- Datum: the axis of a small rotary drive on a gluing machine.
- The part holds the drive's NEMA 23 stepper: 56.4 mm square, screws on a 47.14 mm square, pilot 38.1 x 1.6 mm, peak torque 1.2 N·m.
- It stands on a base whose top is 61 mm below the axis. The base offers M4 screws from below at x ±25, and two 5 mm dowels at x ±11 that stand out 6 mm.
- A 25 mm shaft coupling turns on the axis and reaches 8 mm short of the motor's face.
- Sheet covers lie on both sides, 62 mm apart, with M3 screws 41 mm below and 11 mm above the axis. The lid's underside is 29.1 mm above the axis.
- The motor's 5 mm cable must get from one side of the part to the other.
- Needed: 300 a year.

One upright plate does it, milled from 6061-T6: 62 wide, 90 high and 12 mm thick. The thickness lets the foot take M4 threads and 5 mm dowels, and the sides take M3 threads for the covers.

The motor is centred by a 38.2 mm seat, 2 mm deep, which clears the pilot's 1.6 mm. Behind it a 28 mm hole lets the coupling turn with 1.5 mm all round. It enters the plate by 4 mm, which keeps the drive short. Four M4 threads take the motor's screws; 1.2 N·m at their 33 mm radius is only 9 N each.

In the foot, one dowel enters a round hole and the other a slot, so the plate is placed and squared without depending on exact spacing.

The motor's lower edge is 28 mm below the axis. A 12 mm cable hole, 43 mm below it, therefore passes under the motor.

The part in build123d (millimetres):

```python
"""Motor plate, drawn where it stands in the machine: the drive's axis is x = 0, z = 236 and runs along y; the motor's face lies on y = 312."""

import math
from build123d import *

PITCH = {3: 0.5, 4: 0.7, 5: 0.8, 6: 1.0}
LEAD_IN = 0.4
MOTOR_PITCH = 47.14
MOTOR_PILOT = 38.1
MOTOR_SEAT = (MOTOR_PILOT + 0.1, 2)
MOTOR_WAY = 28
TABLE_TOP = 163
R_Z = 236
R_BASE_T = 12
R_FLOOR = TABLE_TOP + R_BASE_T
R_PLATE_T, R_SCREW_X, R_DOWEL_X, R_DOWEL = 12, 25, 11, (5, 12)
R_DOWEL_DEPTH, R_DOWEL_SLOT = 7.5, (6.5, R_DOWEL[0] + 0.05)
HEAD_W = 62
HEAD_TOP = 265
MOTOR_PLATE_Y = 300
R_COVER_SCREW_Z = (195, 247)
DOWN = (0, 0, -1)
LEFT = (-1, 0, 0)
RIGHT = (1, 0, 0)
FRONT = (0, -1, 0)
REAR = (0, 1, 0)


def pair(v, middle=0):
    return (middle - v, middle + v)


def grid(xs, ys, zs=0):
    """Every point that the given values make."""
    xs, ys, zs = (v if isinstance(v, (tuple, list)) else (v,) for v in (xs, ys, zs))
    return [(x, y, z) for x in xs for y in ys for z in zs]


def facing(way, points):
    """Places on a face whose outside looks that way."""
    return [Location(Plane(p, z_dir=way)) for p in points]


def mirrored(half):
    """A whole outline from the half that has x >= 0."""
    return half + [(-p[0], *p[1:]) for p in half[::-1]]


def rounded_face(points):
    """A face through corners (x, y) or (x, y, radius)."""
    corners = []
    for k, p in enumerate(points):
        here, radius = Vector(p[0], p[1]), p[2] if len(p) > 2 else 0
        a, b = ((Vector(q[0], q[1]) - here).normalized() for q in (points[k - 1], points[(k + 1) % len(points)]))
        half = math.radians(a.get_angle(b)) / 2
        corners.append((here + a * (radius / math.tan(half)), radius and here + (a + b).normalized() * (radius / math.sin(half) - radius), here + b * (radius / math.tan(half))))
    edges = []
    for (start, middle, end), (following, _, _) in zip(corners, corners[1:] + corners[:1]):
        if isinstance(middle, Vector):
            edges.append(Edge.make_three_point_arc(start, middle, end))
        if (following - end).length > 1e-6:
            edges.append(Edge.make_line(end, following))
    face = Face(Wire(edges))
    return face if face.normal_at().Z > 0 else -face


def rounded_slot(length, width):
    return rounded_face(mirrored([(length / 2, -width / 2, width / 2), (length / 2, width / 2, width / 2)]))


class Outline(BaseSketchObject):
    """A polygon whose corners may carry a radius."""

    def __init__(self, points, mode=Mode.ADD):
        super().__init__(rounded_face(points), mode=mode)


class Turned(BasePartObject):
    """A body of revolution about z through (diameter, z) points."""

    def __init__(self, points, mode=Mode.ADD):
        super().__init__(Solid.revolve(Plane.XZ * rounded_face([(p[0] / 2, *p[1:]) for p in points]), 360, Axis.Z), mode=mode)


class Drilled(Turned):
    """A hole down from the face, in steps of (diameter, depth); a blind one ends in the drill's point."""

    def __init__(self, *steps, point=False):
        line, top = [(0, 0)], 0
        for d, depth in steps:
            line += [(d, -top), (d, -depth)]
            top = depth
        super().__init__(line + [(0, -top - point * steps[-1][0] / 2 * math.tan(math.radians(20)))], mode=Mode.SUBTRACT)


class Tapped(Drilled):
    """A metric thread; a blind one is drilled three pitches deeper."""

    def __init__(self, m, depth, blind=False):
        super().__init__((m, depth), *[(m - PITCH[m], depth + 3 * PITCH[m])] * blind, point=blind)


class Seat(Turned):
    """A flat-bottomed seat with a lead-in, over a hole that goes through."""

    def __init__(self, d, depth, hole, through):
        super().__init__([(0, 0), (d + 2 * LEAD_IN, 0), (d, -LEAD_IN), (d, -depth), (hole, -depth), (hole, -through), (0, -through)], mode=Mode.SUBTRACT)


def across(y):
    """The plane at y that has x to the right and z up; its normal points to the front."""
    return Plane((0, y, 0), RIGHT, FRONT)


def foot_holes(y):
    """A dowel in a hole places a plate on the rotary base, one in a slot clocks it, and two screws from below hold it."""
    with Locations(*facing(DOWN, grid(pair(R_SCREW_X), y, R_FLOOR))):
        Tapped(4, 10, blind=True)
    with Locations(*facing(DOWN, [(-R_DOWEL_X, y, R_FLOOR)])):
        Drilled((R_DOWEL[0], R_DOWEL_DEPTH), (R_DOWEL[0] - 0.2, R_DOWEL_DEPTH + 1), point=True)
    extrude(Pos(R_DOWEL_X, y, R_FLOOR) * rounded_slot(*R_DOWEL_SLOT), amount=R_DOWEL_DEPTH, mode=Mode.SUBTRACT)


def housing_plate(y):
    """A wall of the rotary housing, screwed and dowelled from below, with threads for the cover in its sides."""
    with BuildPart() as plate:
        with BuildSketch(across(y + R_PLATE_T)):
            Outline(mirrored([(HEAD_W / 2, R_FLOOR), (HEAD_W / 2, HEAD_TOP, 2.5)]))
        extrude(amount=R_PLATE_T)
        foot_holes(y + R_PLATE_T / 2)
        for way in (LEFT, RIGHT):
            with Locations(*facing(way, grid(way[0] * HEAD_W / 2, y + R_PLATE_T / 2, R_COVER_SCREW_Z))):
                Tapped(3, 6, blind=True)
    return plate.part


R_MOTOR_WAY = (0, R_FLOOR + 18, 12)  # x, z, diameter

back = MOTOR_PLATE_Y + R_PLATE_T
with BuildPart() as plate:
    add(housing_plate(MOTOR_PLATE_Y))
    with Locations(*facing(REAR, [(0, back, R_Z)])):
        Seat(*MOTOR_SEAT, MOTOR_WAY, R_PLATE_T)
    with Locations(*facing(REAR, grid(pair(MOTOR_PITCH / 2), back, pair(MOTOR_PITCH / 2, R_Z)))):
        Tapped(4, R_PLATE_T)
    with Locations(*facing(REAR, [(R_MOTOR_WAY[0], back, R_MOTOR_WAY[1])])):
        Drilled((R_MOTOR_WAY[2], R_PLATE_T))

result = plate.part
```
